Background: this wheel takes the torque of a servo's third gear stage and passes it to the hardened pinion that it sits on.

Heights are in mm from the wheel's lower face.
- Driving pinion: 10 teeth, module 0.4, 20°, shift +0.4, at 9.0 centres.
- Own pinion: 16 teeth, module 0.4, shift +0.25. It comes from below. Up to height 1.0 its teeth are ground to Ø7.10; from there to 2.05 they are turned down to Ø6.4 and not ground.
- An output wheel turns 0.5 below. A fixed bush face is at 2.2. A shaft hub of Ø7.2 stands 11.4 from the axis.
- 0.13 N m on the driving pinion at stall (0.40 N m on this wheel), a third of it lasting, in both directions.
- Teeth true to the axis within 0.02.
- Greased; 50,000 a year.

At 9.0 mm centres the mating pinion leaves 35 teeth, with a shift of -0.4. The wheel is 14.5 mm across and fills the height with a 2.0 mm face.

The driving pinion's 0.13 N m, at a radius of 2.0 mm, presses on the flanks with 69 N: 0.418 x √(69 x 210,000 / (2 x 0.53)) is some 1,540 MPa. Heat-treated steel wouldn't last at that, so the wheel is 16MnCr5, turned, broached, hobbed and case-hardened.

Hardening moves a broached hole, and its grooves can't be ground afterwards. The two jobs are therefore split. A round recess, 7.08 mm across and 1.0 mm deep, is ground after hardening and pressed onto the 7.10 mm land; it centres the wheel. The remaining 1.0 mm has a toothed hole that only drives. Its grooves are 6.55 mm across, clear of the 6.4 mm teeth, with 0.02 mm of play on each flank.

The model, in CadQuery:

```python
"""Third wheel."""

import math
import cadquery as cq


class Teeth:
    def __init__(self, module, count, shift, backlash, topping=0, angle=20):
        self.module = module
        self.count = count
        self.shift = shift
        self.backlash = backlash
        self.topping = topping
        self.angle = angle


LEAD_IN = 0.3
WHEEL_3 = Teeth(0.4, 35, -0.4, 0.02)
PINION_3 = Teeth(0.4, 16, 0.25, 0.01)
WHEEL_3_T = 2
SPIGOT_3_D = 6.4
SPIGOT_PLAY = 0.15
FLANK_PLAY = 0.04  # a keyed hole's grooves are wider than the teeth, so that a wheel is pressed on their ground tips only
KEYED_3_D = SPIGOT_3_D + SPIGOT_PLAY
LAND_3_D = 7.1
RECESS_3_L = 1
RECESS_3_PRESS = 0.02
RECESS_3_D = LAND_3_D - RECESS_3_PRESS
SEAT_LEAD_IN = 0.2


def polar(r, angle):
    return r * math.cos(math.radians(angle)), r * math.sin(math.radians(angle))


def turned(outline):
    """A solid of revolution about the Z axis, from its (radius, z) outline."""
    return cq.Workplane("XZ").polyline(outline).close().revolve(360, (0, 0), (0, 1))


def seat(d, mouth, floor, lead_in=LEAD_IN):
    """The outline of a round seat with a lead-in at its mouth."""
    way = math.copysign(lead_in, floor - mouth)
    return [(0, mouth), (d / 2 + lead_in * 0.6, mouth), (d / 2, mouth + way), (d / 2, floor), (0, floor)]


def tip_d(teeth):
    return teeth.module * (teeth.count + 2 + 2 * teeth.shift) - teeth.topping


def root_d(teeth):
    return teeth.module * (teeth.count - 2.5 + 2 * teeth.shift)


def half_tooth(teeth, r):
    """Half the angle that an involute tooth takes up at radius r."""
    pitch_r, alpha = teeth.module * teeth.count / 2, math.radians(teeth.angle)
    thick = teeth.module * (math.pi / 2 + 2 * teeth.shift * math.tan(alpha)) - teeth.backlash
    here = math.acos(min(pitch_r * math.cos(alpha) / r, 1))
    return math.degrees(thick / (2 * pitch_r) + math.tan(alpha) - alpha - math.tan(here) + here)


def gear_plan(teeth):
    """Involute teeth with round roots; one tooth points along +x."""
    tip, root, pitch = tip_d(teeth) / 2, root_d(teeth) / 2, 360 / teeth.count
    foot = root + 0.2 * teeth.module
    start = max(foot, teeth.module * teeth.count / 2 * math.cos(math.radians(teeth.angle)))
    flank = [(r, half_tooth(teeth, r)) for r in (start + (tip - start) * (k / 5) ** 1.5 for k in range(6))]
    foot_angle, tip_angle = flank[0][1], flank[-1][1]
    plan = cq.Workplane("XY").moveTo(*polar(foot, -foot_angle))
    for k in range(teeth.count):
        mid = k * pitch
        if start > foot:
            plan = plan.lineTo(*polar(start, mid - foot_angle))
        plan = (
            plan.spline([polar(r, mid - a) for r, a in flank[1:]], includeCurrent=True)
            .threePointArc(polar(tip, mid), polar(tip, mid + tip_angle))
            .spline([polar(r, mid + a) for r, a in flank[-2::-1]], includeCurrent=True)
        )
        if start > foot:
            plan = plan.lineTo(*polar(foot, mid + foot_angle))
        plan = plan.threePointArc(polar(root, mid + pitch / 2), polar(foot, mid + pitch - foot_angle))
    return plan.close()


def keyed_hole(pinion, d):
    """The broached hole that takes a pinion's turned-down teeth; d is across its grooves, whose flanks follow the teeth."""
    outer, inner, pitch = d / 2, keyed_hole_pilot(pinion) / 2, 360 / pinion.count
    middle = (inner + outer) / 2
    a, m, b = (half_tooth(pinion, r) + math.degrees(FLANK_PLAY / 2 / r) for r in (outer, middle, inner))
    plan = cq.Workplane("XY").moveTo(*polar(inner, -b))
    for k in range(pinion.count):
        mid = k * pitch
        plan = (
            plan.threePointArc(polar(middle, mid - m), polar(outer, mid - a))
            .threePointArc(polar(outer, mid), polar(outer, mid + a))
            .threePointArc(polar(middle, mid + m), polar(inner, mid + b))
            .threePointArc(polar(inner, mid + pitch / 2), polar(inner, mid + pitch - b))
        )
    return plan.close()


def keyed_hole_pilot(pinion):
    return round(root_d(pinion) + 0.6 * pinion.module, 1)


def flat_wheel(teeth, thickness, hub_teeth, keyed_d):
    hole = keyed_hole(hub_teeth, keyed_d).extrude(thickness)
    return gear_plan(teeth).extrude(thickness).cut(hole)


wheel = flat_wheel(WHEEL_3, WHEEL_3_T, PINION_3, KEYED_3_D)
wheel = wheel.cut(turned(seat(RECESS_3_D, 0, RECESS_3_L, SEAT_LEAD_IN)))

result = wheel
```
